- An intermediate gear in a toy's reduction gearbox. It takes the speed down 3 to 1 from the gear before it and passes it on for another 3 to 1.
- Datum: the face of the housing boss at one end of its fixed 2 mm steel shaft. The opposite boss is at 6.6.
- Driving pinion: 10 teeth, module 0.5, 20°, profile shift +0.4, axis 10 away, present from -0.35 to 3.25.
- Driven wheel: 30 teeth, same module, profile shift -0.4, axis 10 away, 110° round from the first, present from 3.35 to 6.15.
- A 4 mm boss stands round the driven wheel's shaft up to 3.2; stay within 7.9 of your own axis there.
- Turns at about 670 rpm. Passes on 16.5 mN m at worst.
- Greased once, for life. 100,000 a year.

Both centre distances are 10 at module 0.5, so each mesh has 40 teeth in all. With 3 to 1 that makes a wheel of 30 and a pinion of 10, moulded in one piece so that no joint carries the torque. Acetal runs on steel and on itself with little grease.

The 10-tooth pinion would be undercut at the root, so it has a profile shift of +0.4, and the wheel has -0.4 to suit its own driver. At worst the pinion's teeth carry 16.5/2.5 = 6.6 N over a face of 2.8, roughly 15 MPa at the root.

The wheel is 2.5 wide and 15.6 across, which clears the neighbouring boss. The pinion is 3.8 long and overlaps the driven wheel at both ends. Together they are 6.3 long, with 0.3 of end play between the bosses.

The bore is 2.12, as more play would spoil the mesh. A ring groove 1 deep in the wheel's free face leaves a 1.5 web, near the walls around it, so that the wheel shrinks evenly.

CAD program (FreeCAD, mm):

```python
"""Second gear, drawn about z. The datum, the boss face at the wheel's end, is at z = -11.35, and the opposite boss at -4.75."""

import math
import FreeCAD as App
import Part
from FreeCAD import Vector

GEAR_PLAY = 0.12
MODULE, PROFILE_SHIFT, BACKLASH = 0.5, 0.4, 0.08
TEETH = [(8, 28), (10, 30), (10, 30), (12, 40)]  # pinion and wheel of each stage, from the motor on: 105 to 1
WHEEL_X, PINION_END_X = [(-14.2, -11.7), (-11.2, -8.7), (-8, -5.2), (-4.6, -1.1)], [-10, -8.1, -4.9, -0.8]
SHAFT_D = 2
PIN_CHAMFER = 0.3


def tan(degrees):
    return math.tan(math.radians(degrees))


def polar(radius, degrees):
    return Vector(radius * math.cos(math.radians(degrees)), radius * math.sin(math.radians(degrees)), 0)


def lead_in(d, mouth, size):
    """The chamfer at the mouth of a bore that opens downward."""
    return Part.makeCone(d / 2 + size + 0.1, d / 2 - 0.1, size + 0.2, Vector(0, 0, mouth - 0.1))


def teeth(count, shift):
    """The face of an involute gear, 20 degrees, with a tooth on +x."""
    pitch, involute = MODULE * count / 2, lambda a: math.tan(a) - a
    base, root, tip = pitch * math.cos(math.radians(20)), pitch + MODULE * (shift - 1.25), pitch + MODULE * min(shift + 1, 1.2)
    thick = MODULE * (math.pi / 2 + 2 * shift * tan(20)) - BACKLASH / 2
    half = lambda r: math.degrees(thick / 2 / pitch + involute(math.radians(20)) - involute(math.acos(min(base / r, 1))))
    radii, edges = (root, (max(base, root) + tip) / 2, tip), []
    for k in range(count):
        mid = k * 360 / count
        up = [polar(r, mid - half(r)) for r in radii]
        down = [polar(r, mid + half(r)) for r in reversed(radii)]
        following = polar(root, mid + 360 / count - half(root))
        edges += [
            Part.Arc(*up).toShape(),
            Part.LineSegment(up[2], down[0]).toShape(),
            Part.Arc(*down).toShape(),
            Part.LineSegment(down[2], following).toShape(),
        ]
    return Part.Face(Part.Wire(edges))


def toothed(count, shift, start, end):
    return teeth(count, shift).translated(Vector(0, 0, start)).extrude(Vector(0, 0, end - start))


stage = 1

start, end = WHEEL_X[stage]
wheel = toothed(TEETH[stage][1], -PROFILE_SHIFT, start, end)
pinion = toothed(TEETH[stage + 1][0], PROFILE_SHIFT, end, PINION_END_X[stage + 1])
gear = wheel.fuse(pinion).removeSplitter()

groove_base = Vector(0, 0, start - 0.1)
groove = Part.makeCone(5, 4.8, 1.1, groove_base).cut(Part.makeCone(2.3, 2.5, 1.1, groove_base))
gear = gear.cut(groove)

bore_d = SHAFT_D + GEAR_PLAY
gear = gear.cut(Part.makeCylinder(bore_d / 2, 25, Vector(0, 0, -20)))
gear = gear.cut(lead_in(bore_d, start, PIN_CHAMFER))

result = gear
Part.show(result)
```
